A toothed belt in a robot's drive is tensioned by a roller that presses on its smooth back. Design the roller.
- Belt: 25 mm wide, 0.24 m/s, both directions. It runs between pulley flanges 27 mm apart, and the roller's middle lies on the belt's middle.
- Bearing: one sealed ball bearing 12 × 28 × 8 mm, centred under the belt. It must stay in place even if its fit turns out loose.
- Post: it comes from one side, 18.5 mm in diameter up to 6 mm from the bearing's middle, then 15.5 mm up to the bearing.
- The roller's axis was set for a running diameter of 36 mm.
- Load: up to 230 N from the belt.
- Rubber dust, no lubrication, 1,000 a year.

At 0.24 m/s the belt's smooth back wears bare aluminium only slowly, and aluminium turns quickly. So it is 6061 bar, with running face, bearing seat and groove cut in one chucking, which keeps the face true to the bearing.

The face is 27 mm wide, as wide as the belt's track between the flanges, so the belt has 1 mm to spare on each side. The edges have 0.5 mm chamfers.

The seat is 27.98 mm, a light press on the 28 mm bearing. I don't rely on that fit alone: a lip stops the bearing on the post's side, and a circlip in a 29.4 mm groove holds it on the other. The lip's bore is 24 mm and clears the 18.5 mm post by 2.7 mm all round. With the bearing at mid-width, the 230 N passes straight through it and doesn't tilt the roller. At the groove the wall is still 3.3 mm.

The model, in FreeCAD:

```python
"""Idler roller."""

import FreeCAD as App
import Part
from FreeCAD import Vector

PULLEY_FACE = 27
IDLER_D = 36
IDLER_W = PULLEY_FACE
IDLER_BEARING_W = 8
IDLER_SEAT_D, IDLER_LIP_D = 27.98, 24  # N7; lip and circlip hold the bearing, however light the fit comes out
IDLER_GROOVE, IDLER_CLIP_AT = (29.4, 1.3), IDLER_BEARING_W / 2 + 0.1  # DIN 472, 28


def turned(corners):
    """A solid of revolution from its (radius, z) corners."""
    points = [Vector(r, 0, z) for r, z in corners]
    profile = Part.Face(Part.makePolygon(points + points[:1]))
    return profile.revolve(Vector(0, 0, 0), Vector(0, 0, 1), 360)


def roller_outline():
    r, z = IDLER_D / 2, IDLER_W / 2
    return [(r - 0.5, z), (r, z - 0.5), (r, 0.5 - z), (r - 0.5, -z)]


seat, z, floor = IDLER_SEAT_D / 2, IDLER_W / 2, -IDLER_BEARING_W / 2
roller = turned([*roller_outline(), (IDLER_LIP_D / 2, -z), (IDLER_LIP_D / 2, floor), (seat, floor), (seat, z - 0.5), (seat + 0.5, z)])
groove = Part.makeCylinder(IDLER_GROOVE[0] / 2, IDLER_GROOVE[1], Vector(0, 0, IDLER_CLIP_AT))

result = roller.cut(groove)
Part.show(result)
```
